The hips of a wearable lifting frame plug into cross sleeves at the pelvis by round steel tubes. The tubes must not rock or turn there, yet must come out for service. This part grips the joint.

- The sleeve is 28 mm outside with a 22.25 mm bore, and the tube is 22 mm. From the sleeve's end, a slit 3 mm wide and 26 mm deep runs through both walls.
- Measured from the sleeve's end, 29.9 mm of its length is free before the next part.
- A parallel sleeve with the same fitting lies 82 mm away, centre to centre.
- A loaded step twists the tube in its sleeve with 42 N m.
- It is tightened and released with a hand tool from one side.
- Damp and dust.
- 400 a year.

Friction has to carry 42 N m, so the screw comes first. An M5 at 6 N m pulls about 6 N m / (0.2 × 5 mm) = 6 kN. Round a 22 mm tube, with a friction of 0.15, that holds 0.15 × π × 6 kN × 22 mm = 62 N m.

The collar is a ring of 6061-T6, 28 mm in the bore, 36 outside and 12 wide, so it lies wholly over the slit part of the sleeve. A 3 mm slit on one side lets it close. Two ears carry the screw 22 mm from the axis, which leaves 5 mm of metal between screw hole and bore. One ear has clearance and the other is tapped, so no nut has to be held. Radii of 6.5 mm lead the ears into the ring, where the closing force bends it. The radius on the clearance ear starts 2.25 mm from the screw's axis, but the 8.5 mm head of an M5 cap screw reaches 4.25 mm. On the bare ear its edge would ride 0.3 mm up the radius and the head would sit tilted. That ear therefore has a spot face 9.5 mm across round the hole, sunk 0.1 mm below the ear's flat so that it cleans up all round.

It is milled, bored and slit, then drilled and spot-faced across the slit, tumbled and painted.

CAD program (CadQuery, mm):

```python
"""Sleeve collar. Draws the sleeve's slit mouth shut on the pelvic tube. Its screw at 6 N m holds 60 N m of twist, where a loaded step gives 42.
The origin is on the bore's axis, halfway along the collar's width, not at the sleeve's end."""

import cadquery as cq

SLEEVE_D = 28
SLEEVE_SLIT = (3, 26)
COLLAR_D = 36
COLLAR_W = 12
COLLAR_SCREW = (-22, 8)

slit = True

x, y = COLLAR_SCREW
ear = (
    cq.Workplane("XY", origin=(x - 6, 0, 0))
    .box(6 - x, 2 * y, COLLAR_W, centered=(False, True, True))
    .edges("|Z and <X")
    .fillet(1.5)
)
collar = (
    cq.Workplane("XY")
    .circle(COLLAR_D / 2)
    .extrude(COLLAR_W / 2, both=True)
    .union(ear)
    .edges("|Z")
    .edges(cq.selectors.BoxSelector((-COLLAR_D / 2, -COLLAR_D, -COLLAR_W), (0, COLLAR_D, COLLAR_W)))
    .fillet(6.5)
    .faces(">Z")
    .workplane(origin=(0, 0, 0))
    .hole(SLEEVE_D)
)
if slit:
    collar = collar.cut(
        cq.Workplane("XY", origin=(-COLLAR_D, 0, 0))
        .box(COLLAR_D, SLEEVE_SLIT[0], 2 * COLLAR_W, centered=(False, True, True))
    )
collar = (
    collar
    .cut(cq.Workplane("XZ", origin=(x, y, 0)).circle(5.5 / 2).extrude(y))
    # spot face for the screw's head, 0.1 below the ear's flat
    .cut(cq.Workplane("XZ", origin=(x, y + 0.9, 0)).circle(9.5 / 2).extrude(1))
    .cut(cq.Workplane("XZ", origin=(x, -y, 0)).circle(5 / 2).extrude(-y))
)

result = collar
```
